This cap closes the open side of a robot's elbow bearing, where the shaft passes on outward to a lever. Distances are outward from the housing's face.

- Housing: 100 mm bore, round face of 143 mm, six M6 threads 13 mm deep on a 122 mm circle.
- The tapered bearing's outer ring ends 5.5 mm inside the face and is held from behind. Its cage needs a free room 97 mm across, out to 1 mm beyond the face.
- A sleeve of 75 mm turns in the cap. Its seal land ends at 16 mm. A shaft seal 75 x 90 x 8 mm must run on it, concentric with the bore.
- The lever's hub, 150 mm across, turns 19 mm from the face.
- Grease inside, paper dust outside; no bearing thrust.
- One per robot, 400 robots a year.

With no thrust to carry, the cap only has to centre a seal and keep grease in. Aluminium 6061-T6 is strong enough and quick to turn from bar. The mill then drills the screw circle.

A 3 mm spigot of 99.96 mm centres it in the bearing's bore and stops short of the outer ring. Inside, a room of 97 mm reaches 2 mm past the housing's face, so the cage runs free.

The seal sits in a 90 mm seat from 8 to 16 mm, against a ledge of 84 mm that clears the turning sleeve by 4.5 mm. That keeps the seal on its land.

The cap is 16 mm thick, which leaves 3 mm to the lever's hub. The hub sweeps over the screws, so their heads are sunk: counterbores 6.5 mm deep for heads 6 mm high. The outside diameter, 142 mm, stays just inside the housing's face.

CAD program (FreeCAD, mm):

```python
"""Seal cap."""

import math
import FreeCAD as App
import Part
from FreeCAD import Vector

LEAD = 0.6  # lead-in chamfer
SLIP = 0.04  # comes off a spigot or pin
CLEAR = {3: 3.4, 4: 4.5, 5: 5.5, 6: 6.6, 8: 9, 10: 11, 12: 13.5, 16: 17.5, 20: 22}
COUNTERBORE = {6: 11, 8: 15, 10: 18, 12: 20, 16: 30, 20: 34}


def polar(radius, angle, centre=(0, 0)):
    return centre[0] + radius * math.cos(math.radians(angle)), centre[1] + radius * math.sin(math.radians(angle))


def ring(diameter, count, start=0, centre=(0, 0)):
    return [polar(diameter / 2, start + 360 * k / count, centre) for k in range(count)]


ELBOW_BEARING = (65, 100, 23)
ELBOW_ABUTMENT = (73, 90, 97)  # shaft, housing, cage
ELBOW_SEAL = (75, 90, 8)
CAP_THICKNESS = 16
CAP_SINK = 6.5
ELBOW_CAP, ELBOW_CAP_SCREWS = 142, ring(122, 6)


def half_section(*points):
    """The face to revolve about z, through points (radius, z); a third number chamfers that corner."""
    points = list(points)
    outline = []
    for before, point, after in zip(points[-1:] + points[:-1], points, points[1:] + points[:1]):
        here = Vector(point[0], 0, point[1])
        ways = [(Vector(other[0], 0, other[1]) - here).normalize() for other in (before, after)]
        outline += [here + way * point[2] for way in ways] if len(point) > 2 else [here]
    return Part.Face(Part.makePolygon(outline + outline[:1]))


def cap(diameter, bore, spigot, inside, screws):
    """A bearing cap on z = 0, spigoted into its bore; inside is its profile from the crown back to the spigot."""
    fit = (bore - SLIP) / 2
    section = half_section((fit, -spigot, LEAD), (fit, 0), (diameter / 2, 0), (diameter / 2, CAP_THICKNESS, 2), *inside)
    piece = section.revolve(Vector(0, 0, 0), Vector(0, 0, 1), 360)
    for x, y in screws:
        piece = piece.cut(Part.makeCylinder(COUNTERBORE[6] / 2, CAP_SINK, Vector(x, y, CAP_THICKNESS - CAP_SINK)))
        piece = piece.cut(Part.makeCylinder(CLEAR[6] / 2, CAP_THICKNESS, Vector(x, y, 0)))
    return piece


seat, floor, room = ELBOW_SEAL[1] / 2, CAP_THICKNESS - ELBOW_SEAL[2], ELBOW_ABUTMENT[2] / 2

result = cap(ELBOW_CAP, ELBOW_BEARING[1], 3, [(seat, CAP_THICKNESS, LEAD), (seat, floor), (seat - 3, floor), (seat - 3, 2), (room, 2), (room, -3)], ELBOW_CAP_SCREWS)
Part.show(result)
```
